A firefighting robot's control board sits under an opening in a flat steel frame. This part closes the opening; 60 are needed a year.

Datum: centre of the opening, x to the right, y forward.
- The opening is 190 mm (x) by 122 mm (y).
- The frame has M8 threads at (±109, ±75) and (0, ±75).
- A foam gasket, 6 mm thick when free, lies between frame and part. Spacers hold it at 4 mm.
- Two posts stand on the part at (±110, −53). Their M8 studs reach 10 mm below their seats and must not press into the gasket. They help to carry a panel with a 2.8 kg beacon.
- Posts and cable mounts nearby leave 95 mm forward and backward and 130 mm to each side.
- Hose spray and soot outside; IP65.

The lid has to press foam evenly and hold two studs, so it is a flat plate, laser-cut from 10 mm S235 and painted. Ten millimetres let the M8 studs end flush with the underside, so they don't press into the gasket.

It measures 246 × 178 mm, which laps the opening by 28 mm all round. The six 9 mm screw holes lie in the middle of that lap, so foam seals on both sides of each screw. The outline stays 89 mm from the centre forward and backward, inside the 95 mm available. Corners have a 14 mm radius.

The two post holes are tapped M8 right through, also over the lap. No fold or rib is needed, and the underside stays flat for the gasket.

CAD program (build123d, mm):

```python
"""Service lid. The origin lies 487 mm forward of the opening's centre, at the height of the lid's underside."""

from build123d import *

SIDES = (1, -1)  # right, left
CLEAR = {3: 3.4, 4: 4.5, 5: 5.5, 6: 6.6, 8: 9, 10: 11, 12: 13.5, 16: 18, 20: 21}
LID_T = 10
LID_LAP = 28
SERVICE_BAY = (-487, 122, 190, 2, 3)
PANEL_POSTS, SPINE_POSTS = ([(s * x, y) for s in SIDES] for x, y in ((110, -540), (80, -200)))
UP = (Align.CENTER, Align.CENTER, Align.MIN)
CUT = Mode.SUBTRACT
POST_STUD = 8


def rod(d, length, *places, mode=Mode.ADD):
    """Cylinders that rise from each place."""
    with Locations(*(places or [(0, 0, 0)])):
        Cylinder(d / 2, length, align=UP, mode=mode)


def block(xs, ys, zs, radius=0, along=Axis.Z, mode=Mode.ADD):
    """A box between limits, with the edges along one axis rounded."""
    box = Solid.make_box(*(abs(b - a) for a, b in (xs, ys, zs)), Plane((min(xs), min(ys), min(zs))))
    add(box.fillet(radius, box.edges().filter_by(along) if along else box.edges()) if radius else box, mode=mode)


def about(size):
    return -size / 2, size / 2


def lid_screws(bay):
    middle, length, width, along, abreast = bay
    x, y = (width + LID_LAP) / 2, (length + LID_LAP) / 2
    spread = lambda count: [2 * k / (count - 1) - 1 for k in range(count)]
    return [(s * x, middle + y * k) for s in SIDES for k in spread(along)] + [(x * k, middle + s * y) for s in SIDES for k in spread(abreast)[1:-1]]


def over_bay(bay, lap, zs, radius, mode):
    middle, length, width = bay[:3]
    block(about(width + 2 * lap), (middle - length / 2 - lap, middle + length / 2 + lap), zs, radius, mode=mode)


def lid_blank(bay, thickness=LID_T, hole=CLEAR[8]):
    over_bay(bay, LID_LAP, (0, thickness), 14, Mode.ADD)
    rod(hole, thickness, *lid_screws(bay), mode=CUT)


with BuildPart() as lid:
    lid_blank(SERVICE_BAY)
    rod(POST_STUD, LID_T, *PANEL_POSTS, mode=CUT)

result = lid.part
```
